Design the bracket that closes the rear of a 60 mm servo motor. Datum: its face on the stator, depths aft.

- Stator: spigot 54.18 mm, 1.5 high. Potted windings reach 9.5 deep at radius 26.6; from 6 deep they leave a hollow of radius 16.2. A socket on them reaches 13.1. A 2 mm spring pin, which clocks and earths the stator, stands 2.5 out of its face at radius 29, 36° from the lead side (clockwise, seen from the front).
- Bearing 26 × 8, front face at 6.8, with 1.4 for spring and shim behind. Load 102 N radial, 40 N axial. An 8 mm shaft passes on.
- M3 screws at (±26.5, ±13.5): tie bolts from the front, cover screws from behind.
- Cover: gasket face at 18.5, bore 52.5. Encoder base: seat at 20.5, centring hole 14, M2 screws at radius 19.2 (±45°, ±147° from the lead side) and 19.5 (±90°).
- Lead side: flat 30.3 from the axis for a hood, M2.5 screws at depth 3.8, ±9.7 across. A 10 × 2.8 plug enters at depth 11.1.
- Earth lug: M3, inside.

IP65; 50,000 a year.

Most of this bracket is a thin shell round a bearing, with pads and bosses, so I die-cast it in A380 and machine the working faces, holes and window.

The bearing boss reaches forward into the windings' hollow. It starts at 6.5 mm with a radius of 15.5, which saves length. Its seat is bored to 16.2, leaving room for spring and shim, with 4.3 mm of metal behind. The register is 54.2 mm and 2 deep. Turning it and the bearing seat in one setup keeps the rotor central.

Behind, a 52.44 mm spigot centres the cover and a 13.94 mm nose the encoder. One through-tapped M3 hole in each ear serves both the tie bolt and the cover screw.

The window is 12 × 7 mm, so the plug passes with its cores. The hood's holes are blind, because water could follow a screw through an open one; about 0.5 mm remains beneath. The earth screw gets a raised 7 mm pad of bare metal.

The part in CadQuery (millimetres):

```python
"""Rear bracket."""

import cadquery as cq
from math import acos, atan2, cos, degrees, hypot, radians, sin, sqrt, tan

FLANGE = 60
BODY_R = 29.7
TIE_X, TIE_Y = 26.5, 13.5
EAR_R = BODY_R - TIE_X
CHANNEL_Y, CHANNEL_LIP = 9, 10
FRONT_L = 19.5
STATOR_L = 25
REAR_L = 18.5
REAR_AT = FRONT_L + STATOR_L
DRAFT = 1
CORE_DRAFT = 2.5
STOCK = 0.5
CAST_FILLET = 1
LEAD_IN = 0.3
PITCH = {2: 0.4, 2.5: 0.45, 3: 0.5, 4: 0.7}
DRILL_CONE = 20  # slope of a 140 degree point
REAR_BEARING = (10, 26, 8, 15.1)  # 6000
REAR_BEARING_AT = 51.3
SEAT_PLAY = 0.01
WAVE_GAP = 1.2
SHIM_T = 0.2
REGISTER_D = 54.2
REGISTER_DEPTH = 2
ROOM_R = 26.8
CORED_R = 26.6
REAR_ROOM_DEPTH = 10
DOWEL_D = 2
DOWEL_DEPTH = 3.2
DOWEL_R = 29
DOWEL_ANGLE = 36
REAR_SWELL = 0.2
REAR_FLOOR, REAR_BOSS_R, REAR_BOSS_FROM, REAR_HOLE = 16, 15.5, 6.5, 9
REAR_SEAT = REAR_BEARING_AT + REAR_BEARING[2] + WAVE_GAP + SHIM_T - REAR_AT
SPIGOT_D, SPIGOT_H, SPIGOT_PLAY = 52.5, 2, 0.06
NOSE_D, NOSE_H, NOSE_PLAY = 14, 1.2, 0.06
HOOD_PAD_X, HOOD_PAD_W, HOOD_PAD_L = 30.3, 30.6, 17.3
WINDOW_W, WINDOW_L, WINDOW_Z, WINDOW_R = 12, 7, 11.5, 2.5
EARTH_R, EARTH_ANGLE, EARTH_PAD_D, EARTH_PAD_H = 21.3, -118, 7, 0.5
HOOD_AT = 42
HOOD_CORNERS = (1.8, 3.5)
HOOD_SCREW_X = 6.3
HOOD_SCREW_Y = 9.7
HOOD_THREAD = (2.5, 3.7, 4.4)
HOOD_GASKET_RIM = 0.7
BASE_SCREW_R = 19.2
BASE_SCREW_ANGLES = (-45, 45)
DETECTOR_SCREW_ANGLES = (147, 213)
POST_R = 19.5
TIES = [(sx * TIE_X, sy * TIE_Y) for sx in (1, -1) for sy in (1, -1)]


def polar(r, angle):
    return r * cos(radians(angle)), r * sin(radians(angle))


def lean(height, angle):
    return height * tan(radians(angle))


BASE_SCREWS = [polar(BASE_SCREW_R, a) for a in BASE_SCREW_ANGLES]
DETECTOR_SCREWS = [polar(BASE_SCREW_R, a) for a in DETECTOR_SCREW_ANGLES]
POSTS = [(0, POST_R), (0, -POST_R)]
EARTH = polar(EARTH_R, EARTH_ANGLE)
DOWEL = polar(DOWEL_R, DOWEL_ANGLE)
HOOD_HOLES = [(HOOD_SCREW_X, HOOD_SCREW_Y), (HOOD_SCREW_X, -HOOD_SCREW_Y)]


def section(points, rounded=(), radius=CAST_FILLET):
    """A half section (r, z), revolved, with the numbered corners rounded."""
    corners = [cq.Vector(r, 0, z) for r, z in points]
    half = cq.Face.makeFromWires(cq.Wire.makePolygon(corners, close=True))
    if rounded:
        vertices = half.Vertices()
        half = half.fillet2D(radius, [min(vertices, key=lambda v: (v.Center() - corners[k]).Length) for k in rounded])
    return cq.Workplane("XZ").add(half.outerWire()).toPending().revolve(360, (0, 0, 0), (0, 1, 0))


def blind_hole(thread):
    """A tapped hole under z = 0 that ends in the drill's point."""
    size, depth, drilled = thread
    core = (size - PITCH[size]) / 2
    return section([(0, 0), (size / 2, 0), (size / 2, -depth), (core, -depth), (core, -drilled), (0, -drilled - lean(core, DRILL_CONE))])


def dowel_hole():
    """A drilled hole under z = 0, with a lead-in."""
    r = DOWEL_D / 2
    return section([(0, 0), (r + 0.1, 0), (r, -0.1), (r, -DOWEL_DEPTH), (0, -DOWEL_DEPTH - lean(r, DRILL_CONE))])


def drafted_body(grow, start, end):
    """The body with its ears and side channels, narrowing from z = start to z = end."""
    r, ear, height = BODY_R + grow, EAR_R + grow, end - start
    tangent = degrees(atan2(TIE_Y, TIE_X) + acos((BODY_R - EAR_R) / hypot(TIE_X, TIE_Y)))
    ax, ay = TIE_X + polar(ear, tangent / 2)[0], TIE_Y + polar(ear, tangent / 2)[1]
    bx, by = TIE_X + polar(ear, tangent)[0], TIE_Y + polar(ear, tangent)[1]
    cx, cy = polar(r, tangent)
    body = (
        cq.Workplane("XY", origin=(0, 0, start))
        .moveTo(r, -TIE_Y)
        .lineTo(r, TIE_Y)
        .threePointArc((ax, ay), (bx, by))
        .lineTo(cx, cy)
        .threePointArc((0, r), (-cx, cy))
        .lineTo(-bx, by)
        .threePointArc((-ax, ay), (-r, TIE_Y))
        .lineTo(-r, -TIE_Y)
        .threePointArc((-ax, -ay), (-bx, -by))
        .lineTo(-cx, -cy)
        .threePointArc((0, -r), (cx, -cy))
        .lineTo(bx, -by)
        .threePointArc((ax, -ay), (r, -TIE_Y))
        .close()
        .extrude(height, taper=DRAFT)
    )

    # Channels between the ears: a wedge cut out, then filled up to the round body
    slope = (CHANNEL_LIP - CHANNEL_Y) / (r - sqrt(r * r - CHANNEL_Y**2))
    lip = CHANNEL_LIP + lean(height, DRAFT) * hypot(1, slope)
    inner, outer = -10, 5
    wedge = (
        cq.Workplane("XY", origin=(0, 0, end))
        .polyline([(r + inner, -lip - slope * inner), (r + outer, -lip - slope * outer),
                   (r + outer, lip + slope * outer), (r + inner, lip + slope * inner)])
        .close()
        .extrude(-height, taper=DRAFT)
    )
    barrel = cq.Workplane(obj=cq.Solid.makeCone(r, r - lean(height, DRAFT), height, cq.Vector(0, 0, start), cq.Vector(0, 0, 1)))
    filling = wedge.intersect(barrel.rotate((0, 0, 0), (0, 0, 1), 90))
    for angle in (0, 180):
        body = body.cut(wedge.rotate((0, 0, 0), (0, 0, 1), angle))
        body = body.union(filling.rotate((0, 0, 0), (0, 0, 1), angle))
    return body


def pad(x, width, length, corner):
    """A raised pad on the leads' side of a casting, with stock on its face at x."""
    depth = x - TIE_X + 1
    return (
        cq.Workplane("XY", origin=(x + STOCK + lean(length, DRAFT) / 2 - depth / 2, 0, -STOCK))
        .rect(depth, width)
        .extrude(length + STOCK, taper=DRAFT)
        .faces(">Z")
        .edges("<Y or >Y")
        .fillet(corner)
    )


def is_pad_root(edge):
    c = edge.Center()
    return BODY_R - 1 < c.x < BODY_R and abs(c.y) > CHANNEL_LIP and 0 < c.z < HOOD_PAD_L + 0.1


def rear_casting():
    plateau = REAR_L + SPIGOT_H + STOCK
    casting = drafted_body(REAR_SWELL, -STOCK, REAR_L + STOCK)

    # Pad for the hood, blended into the ears
    casting = casting.union(pad(HOOD_PAD_X, HOOD_PAD_W, HOOD_PAD_L, HOOD_CORNERS[1] + HOOD_GASKET_RIM))
    casting = casting.edges().filter(is_pad_root).fillet(0.8 * CAST_FILLET)

    # Spigot for the cover, and the nose that centres the encoder
    spigot, nose = SPIGOT_D / 2 + STOCK, NOSE_D / 2 + STOCK
    casting = casting.union(section(
        [(0, REAR_L), (spigot + 2 * CAST_FILLET, REAR_L), (spigot + 2 * CAST_FILLET, REAR_L + STOCK), (spigot + lean(SPIGOT_H, CORE_DRAFT), REAR_L + STOCK), (spigot, plateau),
         (nose + lean(NOSE_H, CORE_DRAFT), plateau), (nose, plateau + NOSE_H - STOCK), (0, plateau + NOSE_H - STOCK)], (3, 5), CAST_FILLET / 2))

    # Room for the coil heads, the connection ring and the cores, round the bearing boss
    seat, hole, floor = REAR_BEARING[1] / 2 - LEAD_IN, REAR_HOLE / 2 - STOCK, REAR_SEAT - STOCK
    casting = casting.cut(section(
        [(0, -STOCK), (CORED_R, -STOCK), (CORED_R - lean(REAR_FLOOR + STOCK, CORE_DRAFT), REAR_FLOOR),
         (REAR_BOSS_R + lean(REAR_FLOOR - REAR_BOSS_FROM, CORE_DRAFT), REAR_FLOOR), (REAR_BOSS_R, REAR_BOSS_FROM), (seat, REAR_BOSS_FROM),
         (seat - lean(floor - REAR_BOSS_FROM, CORE_DRAFT), floor), (hole, floor), (hole - lean(plateau + NOSE_H - floor, CORE_DRAFT), plateau + NOSE_H),
         (0, plateau + NOSE_H)], (2, 3, 6)))

    # Bare pad for the earth lug
    lug = cq.Solid.makeCone(EARTH_PAD_D / 2, EARTH_PAD_D / 2 + EARTH_PAD_H, EARTH_PAD_H,
                            cq.Vector(*EARTH, REAR_FLOOR - EARTH_PAD_H), cq.Vector(0, 0, 1))
    return casting.union(cq.Workplane(obj=lug))


seat, register = (REAR_BEARING[1] + SEAT_PLAY) / 2, REGISTER_D / 2
spigot, nose, plateau = (SPIGOT_D - SPIGOT_PLAY) / 2, (NOSE_D - NOSE_PLAY) / 2, REAR_L + SPIGOT_H
bracket = rear_casting()

# Face and register for the stator, bearing seat, shaft hole
bracket = bracket.cut(section(
    [(0, -STOCK), (FLANGE, -STOCK), (FLANGE, 0), (register + LEAD_IN / 2, 0), (register, LEAD_IN), (register, REGISTER_DEPTH),
     (ROOM_R, REGISTER_DEPTH), (ROOM_R, REAR_ROOM_DEPTH), (EARTH_R, REAR_ROOM_DEPTH), (EARTH_R, REGISTER_DEPTH),
     (seat + LEAD_IN, REGISTER_DEPTH), (seat + LEAD_IN, REAR_BOSS_FROM), (seat, REAR_BOSS_FROM + LEAD_IN), (seat, REAR_SEAT),
     (REAR_HOLE / 2, REAR_SEAT), (REAR_HOLE / 2, plateau + NOSE_H), (0, plateau + NOSE_H)]))

# Gasket face, spigot, encoder seat and nose
bracket = bracket.cut(section(
    [(FLANGE, REAR_L), (spigot, REAR_L), (spigot, plateau - LEAD_IN), (spigot - LEAD_IN, plateau), (nose, plateau),
     (nose, plateau + NOSE_H - LEAD_IN), (nose - LEAD_IN, plateau + NOSE_H), (FLANGE, plateau + NOSE_H)]))

# Hood pad, the motor plug's window, and the hood's tapped holes: blind, so that no water follows the screws in
bracket = bracket.cut(cq.Workplane("YZ", origin=(HOOD_PAD_X, 0, 0)).rect(2 * FLANGE, 2 * FLANGE).extrude(10))
window = (
    cq.Workplane("YZ", origin=(HOOD_PAD_X, 0, WINDOW_Z))
    .rect(WINDOW_W, WINDOW_L)
    .extrude(ROOM_R - HOOD_PAD_X - 4)
    .edges("|X")
    .fillet(WINDOW_R)
)
bracket = bracket.cut(window)
hood_hole = blind_hole(HOOD_THREAD).rotate((0, 0, 0), (0, 1, 0), 90)
for x, y in HOOD_HOLES:
    bracket = bracket.cut(hood_hole.translate((HOOD_PAD_X, y, HOOD_AT + x - REAR_AT)))

# Tapped through: M3 for tie bolts, cover screws and earth; M2 for the encoder
below = cq.Workplane("XY", origin=(0, 0, -1))
bracket = bracket.cut(below.pushPoints([*TIES, EARTH]).circle(3 / 2).extrude(REAR_L + 10))
bracket = bracket.cut(below.pushPoints([*BASE_SCREWS, *DETECTOR_SCREWS, *POSTS]).circle(2 / 2).extrude(REAR_L + 10))
bracket = bracket.cut(dowel_hole().rotate((0, 0, 0), (1, 0, 0), 180).translate((*DOWEL, 0)))

result = bracket
```
